The cap hides the axle nut in the face of a robotic mower's drive wheel and fills three spoke-shaped grooves there, out in sun, rain and wet grass. Measured from the wheel's axis and inward from its face, the grooves lie 120° apart, are 8 mm deep over a 3 mm floor, and narrow from 27 mm wide at radius 12 to 22 mm at radius 80, measured at the face, from which their sides lean in by 3° toward the floor; each floor has a window 9 mm wide from radius 75.2 to 78.7, a round recess in the middle is still 43 mm across at 8 mm depth, and the shaft ends 7 mm below the face. The cap carries no load but must stay on while the wheel shakes, may stand up to 6 mm proud, and is needed 120,000 times a year.

Sun and rain suggest ASA, and the volume an injection mould. The cap is a shell with 2 mm walls: a dome 42 mm across and three arms that leave about 0.5 mm on each side at the groove's floor. The dome's underside lies 2 mm above the wheel's face, so it clears the shaft by 9 mm.

The windows invite snap hooks, one at the end of each arm, 8 mm wide with a 0.5 mm barb. Pushing in bends a hook by 0.4 mm. Below the arm it has only 3 mm of length, which would strain it by some 13%. I therefore slit the arm's end wall on both sides of the hook, so that 9.9 mm can bend: 1.5 × 2 × 0.4 / 9.9² = 1.2%. The barb's catching face is flat, so shaking does not work it loose. The barbs point outward beyond the cap's outline, and the mould needs no side cores.

The model, in FreeCAD:

```python
"""Wheel cap. The end wall of each spoke is slit free and runs on as a snap hook. Z runs outward along the wheel's axis, with 0 at the wheel's face."""

import math
import FreeCAD as App
import Part
from FreeCAD import Vector


def centred(x, y, length, width):
    """Corners of a rectangle."""
    x0, x1 = x - length / 2, x + length / 2
    y0, y1 = y - width / 2, y + width / 2
    return [(x0, y0), (x1, y0), (x1, y1), (x0, y1)]


WALL = 3
DRAFT = 1
FAR = 500  # beyond every piece
SLOT_DEPTH = 8
HOOK_R, HOOK_W, HOOK_T, HOOK_BARB = 78.6, 8, 1.8, 0.5


def outline(points, z, inset=0):
    """Wire at height z of a convex, counterclockwise polygon of (x, y, corner radius), moved inward by inset."""
    corners = [(Vector(p[0], p[1], z), p[2] if len(p) > 2 else 0) for p in points]
    bends = []
    for k, (p, r) in enumerate(corners):
        come = (p - corners[k - 1][0]).normalize()
        go = (corners[(k + 1) % len(corners)][0] - p).normalize()
        left = Vector(-come.y - go.y, come.x + go.x, 0).normalize()
        half = come.getAngle(go) / 2
        p = p + left * (inset / math.cos(half))
        r = r and max(r - inset, 0.4)
        reach = r * math.tan(half)
        bends.append((p - come * reach, p + left * (r * (1 / math.cos(half) - 1)), p + go * reach))
    edges = []
    for (start, middle, end), (following, _, _) in zip(bends, bends[1:] + bends[:1]):
        if (end - start).Length > 1e-6:
            edges.append(Part.Arc(start, middle, end).toShape())
        if (following - end).Length > 1e-6:
            edges.append(Part.LineSegment(end, following).toShape())
    return Part.Wire(edges)


def taper(height, draft=DRAFT):
    return abs(height) * math.tan(math.radians(draft))


def prism(points, z0, z1):
    """A drafted extrusion: the outline stands at z0 and narrows toward z1."""
    return Part.makeLoft([outline(points, z0), outline(points, z1, taper(z1 - z0))], True, True)


def bevelled(points, z0, z1, draft, bevel, inset=0):
    """A drafted extrusion whose far edge is chamfered."""
    knee = z1 - bevel
    steps = [(z0, 0), (knee, taper(knee - z0, draft)), (z1, taper(knee - z0, draft) + bevel)]
    return Part.makeLoft([outline(points, z, inset + more) for z, more in steps], True, True)


def side_face(points, y=0):
    """Face of a polygon of (x, z), standing at y."""
    return Part.Face(Part.makePolygon([Vector(x, y, z) for x, z in points + points[:1]]))


def across(points):
    """A side view, drawn straight across."""
    return side_face(points, -FAR).extrude(Vector(0, 2 * FAR, 0))


def turned(profile):
    """A body of revolution about Z from (radius, z)."""
    return side_face(profile).revolve(Vector(0, 0, 0), Vector(0, 0, 1), 360)


def around(solid, count):
    return [solid.rotated(Vector(0, 0, 0), Vector(0, 0, 1), 360 * k / count) for k in range(count)]


def cap_form(wall):
    spokes = around(bevelled([(10, -12.6), (HOOK_R, -10.1, 4), (HOOK_R, 10.1, 4), (10, 12.6)], -SLOT_DEPTH, 1.5 - wall, 3, 2.5 - wall / 2, wall), 3)
    hub = turned([(0, -SLOT_DEPTH), (21 - wall, -SLOT_DEPTH), (20.6 - wall, -1 - wall / 2), (17.5 - wall / 2, 4 - wall), (0, 4 - wall)])
    return hub.multiFuse(spokes).removeSplitter()


catch = -SLOT_DEPTH - WALL - 0.05
hook = across([
    (HOOK_R - 2, -SLOT_DEPTH),
    (HOOK_R, -SLOT_DEPTH),
    (HOOK_R + 0.04, catch),
    (HOOK_R + HOOK_BARB, catch),
    (HOOK_R + HOOK_BARB - 0.02, catch - 0.5),
    (HOOK_R - 0.8, catch - 3.4),
    (HOOK_R - HOOK_T, catch - 3.4),
])
hook = hook.common(prism(centred(HOOK_R, 0, 10, HOOK_W), -SLOT_DEPTH, catch - 4))

slits = []
for s in (-1, 1):
    slits += around(prism(centred(HOOK_R - 1, s * (HOOK_W / 2 + 0.7), 6, 1.4), -SLOT_DEPTH, -1.2), 3)

cap = cap_form(0).cut(cap_form(2)).cut(slits).removeSplitter()
cap = cap.multiFuse(around(hook, 3)).removeSplitter()

result = cap
Part.show(result)
```
